This is the fixed base plate of a telescope that turns above it. Measure from the centre of its top face. A toothed ring lies on that face, 8 mm thick, with a 368 mm bore and tooth roots at 248 mm radius; it is held at six points on a 198 mm radius. A 28 mm worm travels round the rim, reaching in to 248.6 mm radius and 10 mm below the face. An M10 pivot stud passes through the centre. Three 60 mm feet sit beneath at 210 mm radius, midway between ring fixings. Two 8 x 24 mm stop pegs must stand 10 mm proud at 100 mm radius, 24.7 degrees each side of one foot's direction, and take about 125 N sideways. The telescope presses on the ring with about 400 N, at 222 mm radius. It stands outdoors in dew. Ten are needed a year.

The worm sets the outside: it sweeps in to 248.6 mm, so I make the board 488 mm across, which leaves 4.6 mm. That still supports the ring well beyond the 222 mm line where the load comes down, and covers the feet, whose outer edges lie at 240 mm.

Birch plywood 18 mm thick suits a flat disc that takes wood screws in its face, and a router cuts the outline and holes in one clamping. Paint keeps the dew out.

The centre hole is 10 mm, close on the stud, because the pivot locates the whole telescope. Nine 2.8 mm pilot holes serve 4 mm screws: six for the ring from above, three for the feet from below. The feet lie midway between ring screws, so no two screws meet.

The peg holes are 14 mm deep, which leaves 10 mm of each peg standing and 4 mm of wood under it.

CAD program (CadQuery, mm):

```python
"""Ground board. The origin is the centre of its underside; the top face lies at z = 18."""

from math import asin, cos, degrees, radians, sin
import cadquery as cq

MID = 18
PILOT = {3: 2, 3.5: 2.5, 4: 2.8}  # pilot holes for wood screws
FOOT_R = 210
GROUND_R = 244
WHEEL_SCREW_R = 198
PIVOT_THREAD = 10
AZ_LIMIT = 190
ARM_W = 20
ARM_T = 10
PEG_D, PEG_L, GROUND_PEG_R, FLOOR_PEG_R = 8, 24, 100, 120

GROUND_TOUCH, FLOOR_TOUCH = (degrees(asin((ARM_W + PEG_D) / 2 / r)) for r in (GROUND_PEG_R, FLOOR_PEG_R))
ARM_SWING = AZ_LIMIT - 180 + FLOOR_TOUCH
PEG_ANGLE = radians(ARM_SWING + GROUND_TOUCH)
GROUND_PEGS = [(-GROUND_PEG_R * cos(PEG_ANGLE), -s * GROUND_PEG_R * sin(PEG_ANGLE)) for s in (-1, 1)]

board = (
    cq.Workplane("XY")
    .circle(GROUND_R)
    .extrude(MID)
    .faces(">Z")
    .workplane()
    .hole(PIVOT_THREAD)
    .polarArray(WHEEL_SCREW_R, -90, 360, 6)
    .hole(PILOT[4])
    .polarArray(FOOT_R, 60, 360, 3)
    .hole(PILOT[4])
    .pushPoints(GROUND_PEGS)
    .hole(PEG_D, PEG_L - ARM_T)
)

result = board
```
